Closes one side of a pool cleaner over its track, and carries the outer ends of two roller axles.

- Datum: floor under the machine's centre; (along, up), and x outward.
- Side frame bosses at x 187:
  - 2.9 mm screws at (0, 62), (0, 94), (±57, 137), and on a 186.5 mm radius about (0, 11) at 0, ±24 and ±47.3 degrees from vertical;
  - 4.2 mm screws at (±76, 151).
- Side frame rim, on which the lid lies flush: 195 mm outside radius about (0, 11), with ends that slant up and outward through (±148.5, 138) at 58.5 degrees from level, down to a height of 130. Its edge bows on a 382 mm radius, from x 212 at that height to x 189 at the top.
- Guide-wheel posts at x 197, 4.2 mm screws: (±54, 94), (±56.5, 34). Wheels and tensioners end at x 196.7 and must be kept on.
- Axles at (±169, 48). Each sits in a separate carrier with seats at x 218: at the axle (M3), and 55.6 and 103.6 mm from it toward (±69, 75) (2.9 mm screws).
- Clear: roller pulleys to x 202.5, drive screw at (0, 137) to x 207.7.
- Load: 400 N per axle, mainly level toward the middle.
- Nothing beyond x 260.
- Sun, chlorinated water.
- 8,000 a year.

Two jobs meet here: a broad lid, and two brackets that reach well past the lid's ends. I make them one moulding in glass-filled PBT, so the axle load passes into the frame without another joint.

The lid is a 3 mm plate, bowed outward to x 222 at its fullest. The bow clears the drive screw and stiffens the plate. Each arm is a hollow ridge, 50 mm wide at the root and 43 mm at the axle, standing out to about x 232. It points from the lid's middle to the axle, so the mostly level pull runs nearly along it.

Fifteen bosses reach down to the frame and posts, each with a 2.5 mm floor under the screw head and a well that hides it. The post bosses overlap the wheel and tensioner ends with 0.3 mm of play, and so keep them on.

The mould parts along the plate's underside and slopes down to the arm rims. The fan of shallow grooves is styling; it leaves 1.56 mm of wall at its deepest.

The model, in CadQuery:

```python
"""Side cover, drawn from the brief's datum: X runs along the machine, Y up and Z outward (the brief's x)."""

import math
import cadquery as cq

DRAFT = 1.0
PIN_DRAFT = 0.6
TAPPING = {2.9: (2.4, 3.3, 5.5, 2.4), 3.5: (2.9, 4.0, 6.6, 2.9), 4.2: (3.5, 4.7, 8.0, 3.5)}
ARCH_R = 195
ARCH_Z = 11
SHELL_X = 172
LIP_Y = 148
BAND_LOW = 130
COVER_X, COVER_APEX_Z, COVER_R, COVER_LOW_R, COVER_T, COVER_ROUND = 222, 58, 385, 100, 3, 1.5
EDGE_AT, EDGE_ANGLE, EDGE_LOW = (LIP_Y + 0.5, 138), 58.5, 61  # the slanted ends of the arch
COVER_HEM = [(128, 42), (112, 27), (52, 21), (36, 37)]
RIM_SCREW_R, RIM_SCREW_ANGLES = 186.5, (-47.3, -24, 0, 24, 47.3)
SMALL_SCREWS = [(RIM_SCREW_R * math.sin(math.radians(a)), ARCH_Z + RIM_SCREW_R * math.cos(math.radians(a))) for a in RIM_SCREW_ANGLES] + [(-57, 137), (57, 137), (0, 94), (0, 62)]
BIG_SCREWS = [(-76, 151), (76, 151)]
BOSS_X, POST_X, BOSS_FLOOR = 187, 197, 2.5
GROOVES = [((0, 196), (0, 109)), ((54, 183), (34.5, 109)), ((98, 163), (71, 114))]
ARM_ROOT, ARM_R, ARM_TIP_R, ARM_IN, ARM_OUT, ARM_FALL, ARM_ROUND, ARM_BLEND = (69, 75), 25, 21.5, 203, 232, 3, 19, 2
ARM_SCREWS = (0, 48)
ARM_BOSS_X = 218
ROLLER_Y = 169
ROLLER_D = 96
ROLLER_Z = ROLLER_D / 2
UPPER_POSTS, LOWER_POSTS = [(-54, 94), (54, 94)], [(-56.5, 34), (56.5, 34)]
POSTS = UPPER_POSTS + LOWER_POSTS


def tan(angle):
    return math.tan(math.radians(angle))


def polar(r, angle):
    return (r * math.cos(math.radians(angle)), r * math.sin(math.radians(angle)))


def turned(*points):
    """The outline (r, z) revolved about z."""
    return cq.Workplane("XZ").polyline(points).close().revolve(360, (0, 0, 0), (0, 1, 0))


def peg(d, z0, z1, draft=PIN_DRAFT):
    """A boss or core pin, d across at z0, that grows by its draft toward z1."""
    return turned((0, z0), (d / 2, z0), (d / 2 + abs(z1 - z0) * tan(draft), z1), (0, z1))


def counterbore(d, low, top):
    """A screw's clearance hole through a boss's floor, and the well for its head."""
    hole, well, seat = TAPPING[d][1] / 2, TAPPING[d][2] / 2 + 0.3, low + BOSS_FLOOR
    return turned((0, low), (hole, low), (hole, seat), (well, seat), (well + (top - seat) * tan(PIN_DRAFT), top), (0, top))


def cover_x(z):
    """How far out the side cover stands at height z."""
    r = COVER_R if z > COVER_APEX_Z else COVER_LOW_R
    return COVER_X - r + math.sqrt(r * r - (z - COVER_APEX_Z) ** 2)


def under_cover(inset):
    """All that lies inboard of the cover's bowed face, inset under it."""

    def bow(r, angle):
        x, y = polar(r - inset, angle)
        return (COVER_X - r + x, COVER_APEX_Z + y)

    top, foot = bow(COVER_R, 28), bow(COVER_LOW_R, -40)
    return (
        cq.Workplane(cq.Plane((260, 0, 0), (0, 0, 1), (-1, 0, 0)))
        .moveTo(*foot)
        .threePointArc(bow(COVER_LOW_R, -20), (COVER_X - inset, COVER_APEX_Z))
        .threePointArc(bow(COVER_R, 14), top)
        .lineTo(100, top[1])
        .lineTo(100, foot[1])
        .close()
        .extrude(520)
    )


def edge_y(z, inset=0):
    """The slanted end of the arch at height z."""
    return EDGE_AT[0] + (z - EDGE_AT[1]) / tan(EDGE_ANGLE) - inset / math.sin(math.radians(EDGE_ANGLE))


def arch_outline(inset, low, z, skirt):
    """The arch with its slanted ends down to low, and what hangs under it."""
    r, foot = ARCH_R - inset, edge_y(ARCH_Z, inset)
    along, up = polar(1, EDGE_ANGLE)
    reach = math.sqrt(r**2 - (foot * up) ** 2) - foot * along  # from the arch's centre height to its rim
    right = [*reversed(skirt), (edge_y(low, inset), low), (foot + reach * along, ARCH_Z + reach * up)]
    points = [cq.Vector(x, y, z) for x, y in [(-x, y) for x, y in reversed(right)] + right]
    lines = [cq.Edge.makeLine(a, b) for a, b in zip(points, points[1:])]
    arc = cq.Edge.makeThreePointArc(points[-1], cq.Vector(0, ARCH_Z + r, z), points[0])
    return cq.Wire.assembleEdges([*lines, arc])


ARM_L = math.dist(ARM_ROOT, (ROLLER_Y, ROLLER_Z))
ARM_SLANT = math.degrees(math.atan2(ROLLER_Z - ARM_ROOT[1], ROLLER_Y - ARM_ROOT[0]))
ARMS = [cq.Location((s * ARM_ROOT[0], ARM_ROOT[1], 0), (0, 0, 1), 90 + s * (ARM_SLANT - 90)) for s in (-1, 1)]  # X runs from the root to the axle


def arm_form(inset, past=0):
    """It narrows from the root to the axle."""
    root, tip, flank = ARM_R - inset, ARM_TIP_R - inset, math.degrees(math.acos((ARM_R - ARM_TIP_R) / ARM_L))
    (x0, y0), (x1, y1) = polar(root, flank), polar(tip, flank)
    above = (
        cq.Workplane(cq.Plane((0, 0, ARM_OUT - inset), (0, 1, 0), (tan(ARM_FALL), 0, 1)))
        .rect(400, 400)
        .extrude(50)
    )
    return (
        cq.Workplane("XY", origin=(0, 0, ARM_IN - past))
        .moveTo(x0, y0)
        .threePointArc((-root, 0), (x0, -y0))
        .lineTo(ARM_L + x1, -y1)
        .threePointArc((ARM_L + tip, 0), (ARM_L + x1, y1))
        .close()
        .extrude(40, taper=DRAFT)
        .cut(above)
        .faces(">Z")
        .edges()
        .fillet(ARM_ROUND - inset)
    )


def arms(inset, past=0):
    """Both arms in their places."""
    arm = arm_form(inset, past).val()
    return cq.Compound.makeCompound([arm.moved(place) for place in ARMS])


def cover_prism():
    """The cover's outline, with its draft."""
    sections = [
        arch_outline(inset, EDGE_LOW, z, [(x, y + inset) for x, y in COVER_HEM])
        for inset, z in ((0, SHELL_X), (0.7, COVER_X + 1))
    ]
    return cq.Workplane(obj=cq.Solid.makeLoft(sections, True))


def groove(a, b):
    """One ray of the fan: a round-nosed cut that runs out at both ends."""
    nose, deep = 6, 1.3
    middle = ((a[0] + b[0]) / 2, (a[1] + b[1]) / 2)
    path = cq.Edge.makeThreePointArc(
        *[cq.Vector(x, z, cover_x(z) + nose + lift) for (x, z), lift in ((a, 0.3), (middle, -deep), (b, 0.15))]
    )
    along = path.tangentAt(0)
    start = cq.Plane(path.startPoint(), along.cross(cq.Vector(1, 0, 0)), along)
    return cq.Workplane(start).circle(nose).sweep(path)


ARM_BOSSES = [(arm * cq.Location((s, 0, 0))).toTuple()[0][:2] for arm in ARMS for s in (*ARM_SCREWS, ARM_L)]
COVER_BOSSES = [(SMALL_SCREWS, 2.9, BOSS_X), (BIG_SCREWS, 4.2, BOSS_X), (POSTS, 4.2, POST_X), (ARM_BOSSES, 2.9, ARM_BOSS_X)]


def arm_blends():
    """The arms, blended into the cover's bowed face."""

    def at_arm_foot(edge):
        if edge.geomType() in ("LINE", "CIRCLE"):
            return False
        middle = edge.positionAt(0.5)
        return abs(middle.z - cover_x(middle.y)) < 0.02

    return under_cover(0).union(arms(0)).edges().filter(at_arm_foot).fillet(ARM_BLEND)


def cover_form(inset):
    """The cover's plate and arms as a solid, inset under their skin."""
    if inset:
        form = cover_prism().intersect(under_cover(inset))
    else:
        form = (
            cover_prism()
            .intersect(arm_blends())
            .edges()
            .filter(lambda e: e.BoundingBox().zmin > BOSS_X and e.Center().y > BAND_LOW)
            .fillet(COVER_ROUND)
        )
    return form.union(arms(inset))


def cover_skirts():
    """The walls under the slanted ends of the plate."""
    sections = []
    for z, wall, less in ((ARM_IN, 2.8, 0), (COVER_X, 3.4, 0.25)):
        top, low = BAND_LOW - 0.25 + less, ARM_ROOT[1]
        corners = [(top, -1), (low, -1), (low, wall), (top, wall)]
        sections.append(cq.Wire.makePolygon([cq.Vector(edge_y(h, inset), h, z) for h, inset in corners], close=True))
    return (
        cq.Workplane(obj=cq.Solid.makeLoft(sections, True))
        .mirror("YZ", union=True)
        .intersect(cover_prism().intersect(under_cover(COVER_T / 2)))
    )


cover = cover_form(0).cut(cover_prism().intersect(under_cover(COVER_T))).union(cover_skirts())

# the long inner corners between the skirts and the plate
corner_y = (ARM_ROOT[1] + BAND_LOW) / 2
corner_x, corner_z = edge_y(corner_y, 3.2), cover_x(corner_y) - COVER_T
cover = cover.edges(
    cq.selectors.NearestToPointSelector((corner_x, corner_y, corner_z))
    + cq.selectors.NearestToPointSelector((-corner_x, corner_y, corner_z))
).fillet(COVER_T / 2)

cover = cover.cut(arms(COVER_T, 1))

pegs = [peg(TAPPING[d][2] + 3.6, low, ARM_OUT).translate((*place, 0)).val() for places, d, low in COVER_BOSSES for place in places]
bosses = cq.Workplane(obj=cq.Compound.makeCompound(pegs)).intersect(cover_form(COVER_T / 2))
wells = [counterbore(d, low, ARM_OUT + 1).translate((*place, 0)).val() for places, d, low in COVER_BOSSES for place in places]
rays = [groove((s * y0, z0), (s * y1, z1)).val() for (y0, z0), (y1, z1) in GROOVES for s in ((1, -1) if y0 else (1,))]

cover = (
    cover.union(bosses)
    .cut(cq.Compound.makeCompound(wells))
    .cut(cq.Compound.makeCompound(rays))
)

result = cover
```
